Two angular contact bearings, 22 mm outside, hold a slide's drive screw in its housing, and this part must clamp their outer rings against a shoulder and also serve as the stop that the carriage's buffers hit. From the housing's face and the screw's axis: the last ring lies 1.5 mm deep in the 22 mm seat, or up to 0.3 mm deeper with a narrow pair; four M3 threads sit at ±11.5 across and ±8 up; a shoulder 11.5 mm in diameter turns in the middle, beside an inner ring that reaches 11.9 mm. The buffers, 10 mm across, strike at ±16 across and 1 mm up, on a plane 7 mm in front of the housing, with 2,100 N between them, while the screw can pull outward with 510 N. Production is 1,000 a year, for dry rooms.

The clamp force must always reach the rings, so the plate may never land on the housing. A nose 2 mm long enters the seat, and with the ring 1.5 mm deep it holds the plate 0.5 mm off the face, or 0.2 mm with the narrowest pair. At 21.95 mm across, the nose also centres the part. An 18 mm recess, 1 mm deep, keeps it off the inner ring and seal, and the 12.5 mm bore clears the turning shoulder by 0.5 mm.

Four M3 screws at 0.6 N m pull about 0.6 / (0.2 x 0.003) = 1,000 N each, 4 kN against the screw's 510 N.

The plate is 42 x 27 mm, just wide enough for both buffers, and 6.5 mm thick. Each buffer brings 1,050 N about 5 mm outside the nose. Counting only the 15 mm of full section left beside the screw heads, that is 50 MPa, easy for milled C45. The heads are sunk, so the buffers meet a flat face.

The model, in CadQuery:

```python
"""Retainer.

x runs away from the housing, from the plate's back, which stands 0.5 mm off the housing's face; z is up, and the screw's axis is at y = z = 0.
"""

import cadquery as cq


class M3:
    d = 3
    clear = 3.4  # clearance hole
    head_bore = 6  # counterbore for the socket cap head
    head_depth = d + 0.4  # counterbore that just sinks the head


EDGE = 0.3  # chamfer on small fits
FLANGE_T = 9
HOUSING_L = 58
HOUSING_END = FLANGE_T + HOUSING_L
FIXED_OD = 22
FIXED_W = 7
FIXED_SEAT_L = 2 * FIXED_W + 1.5
BEARING_X = (HOUSING_END - FIXED_SEAT_L, HOUSING_END - FIXED_SEAT_L + FIXED_W)
JOURNAL_END = BEARING_X[1] + FIXED_W
SHOULDER_D = 18
RETAINER_W, RETAINER_H, RETAINER_T, RETAINER_R = 42, 27, 6.5, 3
CLAMP_GAP = 0.5  # the retainer never meets the housing: 0.2 is left with the narrowest pair
RETAINER_X = HOUSING_END + CLAMP_GAP
NOSE_D, NOSE_L = FIXED_OD - 0.05, RETAINER_X - JOURNAL_END  # centres the retainer in the seat, and presses the outer ring
RETAINER_BORE, RETAINER_RELIEF = 12.5, 1
RETAINER_SCREW_Y = 11.5
RETAINER_SCREW_DZ = 8


retainer = (
    cq.Workplane("YZ")
    .rect(RETAINER_W, RETAINER_H)
    .extrude(RETAINER_T)
    .edges("|X")
    .fillet(RETAINER_R)
    .faces("<X")
    .workplane()
    .circle(NOSE_D / 2)
    .extrude(NOSE_L)
    .faces("<X")
    .edges()
    .chamfer(EDGE)
    .faces("<X")
    .workplane()
    .cboreHole(RETAINER_BORE, SHOULDER_D, RETAINER_RELIEF)
    .faces(">X")
    .workplane()
    .rarray(2 * RETAINER_SCREW_Y, 2 * RETAINER_SCREW_DZ, 2, 2)
    .cboreHole(M3.clear, M3.head_bore, M3.head_depth, RETAINER_T)
)

result = retainer
```
